Everything above a welding robot's waist hangs on this turning body, of which 400 are needed a year. From the robot's mounting face and vertical axis (+y rear), it closes the waist's gear case at z = 174. The waist motor stands upright on it at z = 245, 200 mm out and 20° round from the rear toward +x, with an 80 mm pilot. On the same line, 132 mm out, the upper 35 mm bearing of the waist's intermediate shaft seats at z = 237. The shoulder axis is at y = -150, z = 475; an arm hub 152 mm wide swings there between two mirrored gear trains. Blocks on the +x cheek stop the arm 72° either way. Each train has a 242 mm main gear, an intermediate shaft 132 mm out and a motor 200 mm out, 45° below level to the rear. Its 125 mm bearing cup seats at x = ±91, its 35 mm bearing at ±96, and its cover joins at ±142. Seals of 110 mm, 12 mm wide, sit in this body round both trains' output shafts, from x = ±78 outward, and round the top of the waist's hollow hub, from z = 226 up. Spring pins of 16 mm sit 172 mm above the shoulder and pull 870 N each. Each train peaks at 951 N m, and the user may add 19 kg.

Three gear cases, two cheeks and a neck must hold bearing seats in line under tooth forces of 951 / 0.12 = 7.9 kN. Cast iron does this in one piece and expands like the bearings; its weight sits close to the waist axis. It is sand-cast on its side, with a slab core between the cheeks, which also reaches out to x = ±124 behind the spring lugs, and a core in each gear chamber.

The cheeks stand at x = ±88, with bosses to ±78 that leave 2 mm beside the arm's hub. Each shoulder chamber's floor is 10 mm thick, and its 126 mm radius clears the main gear by 4.8 mm. The case's outer radius is 149 mm at the joint, which makes room for eleven M8 screws and two reamed dowel holes that line up the cover's bearings. The spring lugs end in the joint's plane, so one cut faces both. The shoulder gear cases' sides have 1.5° draft. Parallel to x, the neck's rear face and, behind it, the roof of the waist's gear case would drag along the mould, so both leave the draw by at least 1.5° too. The rear face falls back 5.5 mm from the middle to x = ±140, where 1.5° alone would give 3.7 mm: it also slopes up to 45°, which takes nearly a third off its draft. The roof falls up to 1.9 mm from x = ±64 to the case's side. Between these lines the slab core shapes it, and reaches back over it to form the inner half of the motor's pad; there the roof stays flat for the harness bracket that shuts the waist's bore. Heavy junctions may hold small voids, so the first castings are to be sectioned.

The model, in CadQuery:

```python
"""Frame."""

import math
import cadquery as cq

SHOULDER_Y, SHOULDER_Z = -150, 475  # axis 2, from the middle of the mounting face
GRIP = 0.02
DOWEL_PLAY = 0.03
DRAFT = 1.5
LEAN = math.tan(math.radians(DRAFT))
PITCH = {3: 0.5, 4: 0.7, 5: 0.8, 6: 1, 8: 1.25, 10: 1.5, 12: 1.75, 16: 2, 20: 2.5}
MAIN_M = 2
MAIN_Z = 120
PINION_Z = 12
FIRST_M = 1
WHEEL_Z = 124
LAY = MAIN_M * (MAIN_Z + PINION_Z) / 2  # intermediate shaft
MOTOR = LAY + FIRST_M * (WHEEL_Z + PINION_Z) / 2
LAY_SEATS, LAY_BEARING = (96, 172), (15, 35, 11)  # NJ 202: 6.2 kN on the nearer one at peak torque
CUP_Z, MAIN_BEARING = (91, 185), (90, 125, 23)  # 32918
SEAL = (90, 110, 12)
CHEEK, NECK, CHAMBER_FLOOR, BOSS_TOPS, SEAM = 88, 78, 98, (110, 106), 142
CASE, CHAMBER, RIM = (149, 70), (126, 44), (138, 57)  # radii round output and motor
PAD = 180
PILOT = 80
MOTOR_PCD = 115
MOTOR_ANGLE = 45  # side motors: below the level, to the rear
WAIST_TRAIN = 65  # the waist's train stands this far above the mounting face
WAIST_ANGLE = 20  # its motor stands so far round from the rear, which leaves room beside it for a rod that moves the upper arm
WAIST, WAIST_CHAMBER, WAIST_RIM = (141, 70), (125, 44), (133, 57)
SOLE_Z = 174
CEILING_Z = 226
ROOF_Z = 243
NECK_ROWS = [(ROOF_Z, -142, 100, 122), (285, -156, 84, 100), (335, -196, 50, 78), (385, -258, 0, 70)]  # z, front, rear, front corners
THROAT = [(64, ROOF_Z - 0.5), (64, 285), (CHEEK + 1, 362), (CHEEK + 1, 500)]  # one side of the gap between the cheeks
NECK_LEAN = 1.5 * LEAN  # across the neck's rear face: it also slopes up to 45 degrees, which takes nearly a third off its draft
ROOF_CUT = [(THROAT[0][0], ROOF_Z), (150, ROOF_Z - (150 - THROAT[0][0]) * LEAN), (150, ROOF_Z + 10)]  # one side of what draft takes off the waist case's roof, beside the slab core
ANCHOR_R, ANCHOR_X, ANCHOR_BORE = 172, 124, 16  # spring lug on each case
LIFT_SCREWS = [(-17, 160), (17, 160)]
SHOULDER_STOP, SHOULDER_STOP_R = 72, 100
STOP_BLOCK = (45, 22, 36)
STOP_X = 75
SIDE_PLUG = (-5, 196)  # y, z
FILLER_AT = (-15, 130)
LUG_ANGLE, LUG_HALF = 40, 22  # stop lug, forward of the arm
MAIN_BORE, LAY_BORE = (size[1] - GRIP for size in (MAIN_BEARING, LAY_BEARING))
PILOT_BORE = PILOT + 0.12  # the motor is shifted until its pinion runs without play, then bolted


def polar(radius, degrees, about=(0, 0)):
    return about[0] + radius * math.cos(math.radians(degrees)), about[1] + radius * math.sin(math.radians(degrees))


def circle_of(diameter, count, first=0, about=(0, 0)):
    return [polar(diameter / 2, first + 360 * k / count, about) for k in range(count)]


def flank(radii, share, side):
    """A point on the straight flank of a gear case, from the output end (0) to the motor end (1)."""
    normal = side * math.degrees(math.acos((radii[0] - radii[1]) / MOTOR))
    return polar(radii[0] + (radii[1] - radii[0]) * share, normal, (MOTOR * share, 0))


def rim_screws(radii, angles=(72, 115, 158)):
    return [*(polar(radii[0], side * a) for side in (1, -1) for a in angles), *(flank(radii, s, side) for side in (1, -1) for s in (0.42, 0.9)), (MOTOR + radii[1], 0)]


def rim_dowels(radii):
    return [flank(radii, 0.18, side) for side in (1, -1)]


MOTOR_SCREWS = circle_of(MOTOR_PCD, 4, 45, (MOTOR, 0))
WAIST_SCREWS = rim_screws(WAIST_RIM, (86, 122, 160))
WAIST_DOWELS = [polar(WAIST_RIM[0], side * 104) for side in (1, -1)]
WAIST_LAY, WAIST_MOTOR = (polar(radius, 90 - WAIST_ANGLE) for radius in (LAY, MOTOR))  # in the frame
X, Y, Z = cq.Vector(1, 0, 0), cq.Vector(0, 1, 0), cq.Vector(0, 0, 1)


def on(origin, z_dir=Z, x_dir=None):
    """A place with its z axis along z_dir."""
    if x_dir is None:
        x_dir = Y if abs(z_dir.x) > 0.99 else X
    return cq.Plane(origin, x_dir, z_dir).location


def placed(shape, places):
    """Copies of a shape, one at each place."""
    return cq.Compound.makeCompound([shape.moved(place) for place in places])


def bore(places, d, depth):
    """Flat-bottomed holes, down from each place."""
    return placed(cq.Solid.makeCylinder(d / 2, depth, cq.Vector(0, 0, -depth)), places)


def seat(places, d, height):
    """Counterbores and spot faces, up from each place."""
    return placed(cq.Solid.makeCylinder(d / 2, height), places)


def lead_in(places, d, size=0.6):
    """45 degree chamfers on the mouths of bores."""
    return placed(cq.Solid.makeCone(d / 2, d / 2 + size, size, cq.Vector(0, 0, -size)), places)


def blind(places, d, depth, pilot, beyond):
    """Holes of full size to depth; the pilot drill goes on and ends in its point."""
    end = depth + beyond
    points = [(0, 0), (d / 2, 0), (d / 2, -depth), (pilot / 2, -depth), (pilot / 2, -end), (0, -end - pilot / 2 * math.tan(math.radians(20)))]
    hole = cq.Workplane("XZ").polyline(points).close().revolve(360, (0, 0, 0), (0, 1, 0))
    return placed(hole.val(), places)


def tapped(places, d, depth):
    return blind(places, d, depth, d - PITCH[d], 2 * PITCH[d])


def reamed(places, d, depth):
    return blind(places, d, depth, round(d, 1) - 0.2, 1)


def at_height(points, z, frame=cq.Location()):
    return [frame * cq.Location((x, y, z)) for x, y in points]


def from_below(points, z, frame=cq.Location()):
    return [frame * on((x, y, z), -Z) for x, y in points]


def egg(place, radii, span=MOTOR, grow=0):
    """Two circles, span apart along x, and the tangents between them."""
    big, small = radii[0] + grow, radii[1] + grow
    a = math.degrees(math.acos((big - small) / span))
    return (
        cq.Workplane(cq.Plane(place))
        .moveTo(*polar(big, a))
        .threePointArc((-big, 0), polar(big, -a))
        .lineTo(*polar(small, -a, (span, 0)))
        .threePointArc((span + small, 0), polar(small, a, (span, 0)))
        .close()
    )


def rounded(place, points, radii):
    """A polygon with round corners; radii has one for each corner."""
    face = cq.Face.makeFromWires(cq.Wire.makePolygon([cq.Vector(x, y, 0) for x, y in points], close=True))
    for point, r in zip(points, radii):
        if r:
            corner = cq.Vertex.makeVertex(*point, 0)
            face = face.fillet2D(r, [min(face.Vertices(), key=corner.distance)])
    return cq.Workplane(cq.Plane(place)).newObject([face.outerWire().moved(place)]).toPending()


def blend(body, radius, *near):
    """Fillets the run of inside corners that passes nearest to each point."""
    solid = body.solids().val()
    corners = []
    for edge in solid.Edges():
        faces = edge.ancestors(solid, "Face").Faces()
        if edge.Length() > 0.01 and len(faces) == 2:
            middle = edge.positionAt(0.5)
            a, b = (face.normalAt(middle) for face in faces)
            # out of one face and into the other: only at an inside corner is there metal
            if a.dot(b) < 0.95 and solid.isInside(middle + (a - b) * 0.05):
                corners.append(edge)
    run = [min(corners, key=cq.Vertex.makeVertex(*spot).distance) for spot in near]
    for edge in run:
        ends = edge.Vertices()
        run += [
            other
            for other in corners
            if not any(other.isSame(e) for e in run) and any(v.isSame(end) for v in other.Vertices() for end in ends)
        ]
    return body.newObject(run).fillet(radius)


def train_frame(side):
    """Where a shoulder gear train lies in the frame."""
    return on((0, SHOULDER_Y, SHOULDER_Z), X * side, (0, *polar(1, -MOTOR_ANGLE)))


TRAIN_FRAMES = [train_frame(side) for side in (1, -1)]
WAIST_FRAME = on((0, 0, 0), Z, (*WAIST_MOTOR, 0))  # x toward the waist motor
STOP_FRAMES = {side: on((0, SHOULDER_Y, SHOULDER_Z), X, (0, *polar(1, 90 + LUG_ANGLE + side * SHOULDER_STOP))) for side in (1, -1)}  # x through the arm's lug
STOP_FACE = LUG_HALF + STOP_BLOCK[2]
STOP_PLACES = [frame * on((SHOULDER_STOP_R, side * STOP_FACE, STOP_X), -Y * side) for side, frame in STOP_FRAMES.items()]
STOP_SEAT_SHAPE = [(74, STOP_FACE), (125, STOP_FACE), (106, 79), (64, 90)]  # cast on the cheek behind each block
LIFT_PLACES = [on((side * SEAM, SHOULDER_Y + y, SHOULDER_Z + z), X * side) for side in (-1, 1) for y, z in LIFT_SCREWS]
BRIDGE_SCREWS = [(x, y) for y in (-42, 42) for x in (-45, 45)]


def frame_skin():
    half = WAIST[0] - 1
    roof_cut = (
        cq.Workplane("XZ", origin=(0, 350, 0))
        .polyline([*ROOF_CUT, *((-x, z) for x, z in ROOF_CUT[::-1])])
        .close()
        .extrude(700)
    )
    waist = egg(WAIST_FRAME * cq.Location((0, 0, SOLE_Z + 4)), (half - 3, WAIST[1])).extrude(ROOF_Z - SOLE_Z).cut(roof_cut)

    plans = [
        rounded(
            on((0, 0, z)),
            [(-half, front), (half, front), (half, rear - half * NECK_LEAN), (0, rear), (-half, rear - half * NECK_LEAN)],
            [r, r, 30, 0, 30],
        )
        for z, front, rear, r in NECK_ROWS
    ]
    throat = rounded(
        on((0, 350, 0), -Y),
        [*THROAT, *((-x, z) for x, z in THROAT[::-1])],
        [14, 80, 80, 0, 0, 80, 80, 14],
    ).extrude(700)
    # the motor's pad, from within the sloping roof
    pad = cq.Workplane(origin=(*WAIST_MOTOR, CEILING_Z)).circle(WAIST[1] - 2).extrude(WAIST_TRAIN + PAD - CEILING_Z)
    skin = (
        cq.Workplane(obj=cq.Solid.makeLoft([plan.val() for plan in plans]))
        .cut(throat)
        .union(plans[0].extrude(SOLE_Z + 4 - ROOF_Z))
        .union(waist)
        .union(egg(WAIST_FRAME * cq.Location((0, 0, SOLE_Z)), WAIST).extrude(4))
        .union(pad)
    )

    case = (
        egg(cq.Location((0, 0, CHEEK)), CASE, grow=(SEAM - CHEEK) * LEAN)
        .extrude(SEAM - CHEEK, taper=DRAFT)
        .faces("<Z")
        .edges()
        .fillet(10)
    )
    neck = cq.Solid.makeCone(68, 76, CHEEK - NECK, cq.Vector(0, 0, NECK))
    skin = skin.union(placed(case.val(), TRAIN_FRAMES)).union(placed(neck, TRAIN_FRAMES))
    for side in (1, -1):
        lug = on((side * ANCHOR_X, SHOULDER_Y, SHOULDER_Z + ANCHOR_R - 45), X * side, Z)
        skin = skin.union(egg(lug, (42, 18), 45).extrude(SEAM - ANCHOR_X, taper=DRAFT))
    skin = blend(skin, 3, *((side * x, SHOULDER_Y, SHOULDER_Z + z) for side in (1, -1) for x, z in ((CHEEK, 0), (ANCHOR_X, CASE[0]))))

    for side, frame in STOP_FRAMES.items():
        stop_seat = rounded(frame * cq.Location((0, 0, CHEEK)), [(r, side * t) for r, t in STOP_SEAT_SHAPE], [3, 2, 20, 8])
        skin = skin.union(stop_seat.extrude(STOP_X - STOP_BLOCK[1] / 2 - CHEEK))
    return blend(skin, 2, *(place.toTuple()[0] for place in STOP_PLACES))


def frame_room():
    chamber = (
        egg(cq.Location((0, 0, CHAMBER_FLOOR)), CHAMBER)
        .extrude(SEAM - CHAMBER_FLOOR)
        .faces("<Z")
        .edges()
        .fillet(5)
    )
    for x, radius, top in ((0, 74, BOSS_TOPS[0]), (LAY, 27, BOSS_TOPS[1])):  # bearing bosses
        chamber = chamber.cut(cq.Solid.makeCone(radius + 4, radius, top - CHAMBER_FLOOR, cq.Vector(x, 0, CHAMBER_FLOOR)))
    chamber = chamber.union(cq.Solid.makeCylinder(SEAL[1] / 2, 40, cq.Vector(0, 0, NECK)))

    room = egg(WAIST_FRAME * cq.Location((0, 0, SOLE_Z)), WAIST_CHAMBER).extrude(CEILING_Z - SOLE_Z)
    for at, d, top in (((0, 0), 96, ROOF_Z), (WAIST_MOTOR, PILOT_BORE, WAIST_TRAIN + PAD)):
        room = room.union(cq.Workplane(origin=(*at, CEILING_Z)).circle(d / 2).extrude(top - CEILING_Z))
    return room.union(placed(chamber.val(), TRAIN_FRAMES))


def both(points, z):
    return [p for frame in TRAIN_FRAMES for p in at_height(points, z, frame)]


frame = (
    frame_skin()
    .cut(frame_room())
    .cut(seat(both([(0, 0)], CUP_Z[0]), MAIN_BORE, 25))
    .cut(seat(both([(LAY, 0)], LAY_SEATS[0]), LAY_BORE, 15))
    .cut(bore(both([(LAY, 0)], LAY_SEATS[0]), 28, 1))
)
for x, z, d in ((0, BOSS_TOPS[0], MAIN_BORE), (0, CUP_Z[0], SEAL[1]), (LAY, BOSS_TOPS[1], LAY_BORE)):
    frame = frame.cut(lead_in(both([(x, 0)], z), d))
frame = (
    frame.cut(tapped(both(rim_screws(RIM), SEAM), 8, 18))
    .cut(reamed(both(rim_dowels(RIM), SEAM), 8, 12))
    .cut(bore([on((side * SEAM, SHOULDER_Y, SHOULDER_Z + ANCHOR_R), X * side) for side in (1, -1)], ANCHOR_BORE, SEAM - ANCHOR_X))
    .cut(tapped(LIFT_PLACES, 8, 12))
    .cut(seat([on((0, 0, CEILING_Z))], SEAL[1], SEAL[2]))
    .cut(seat([on((*WAIST_LAY, CEILING_Z))], LAY_BORE, LAY_BEARING[2]))
    .cut(seat([on((*WAIST_LAY, CEILING_Z))], 28, LAY_BEARING[2] + 1))
)
for mouth, d in (
    (on((0, 0, CEILING_Z), -Z), SEAL[1]),
    (on((*WAIST_LAY, CEILING_Z), -Z), LAY_BORE),
    (on((*WAIST_MOTOR, WAIST_TRAIN + PAD)), PILOT_BORE),
):
    frame = frame.cut(lead_in([mouth], d))
frame = (
    frame.cut(tapped(from_below(WAIST_SCREWS, SOLE_Z, WAIST_FRAME), 8, 18))
    .cut(reamed(from_below(WAIST_DOWELS, SOLE_Z, WAIST_FRAME), 8 + DOWEL_PLAY, 12))
    .cut(tapped(at_height(MOTOR_SCREWS, WAIST_TRAIN + PAD, WAIST_FRAME), 8, 12))
    .cut(tapped(at_height(BRIDGE_SCREWS, ROOF_Z), 5, 11))
    .cut(tapped(STOP_PLACES, 6, 13))
    .cut(bore([on((*FILLER_AT, ROOF_Z))], 12, ROOF_Z - CEILING_Z))
    .cut(bore([on((*FILLER_AT, ROOF_Z))], 22, 2))
    .cut(bore([on((WAIST[0] + 1, *SIDE_PLUG), X)], 12, 24))
    .cut(seat([on((WAIST[0] - 2, *SIDE_PLUG), X)], 22, 4))
)

result = frame
```
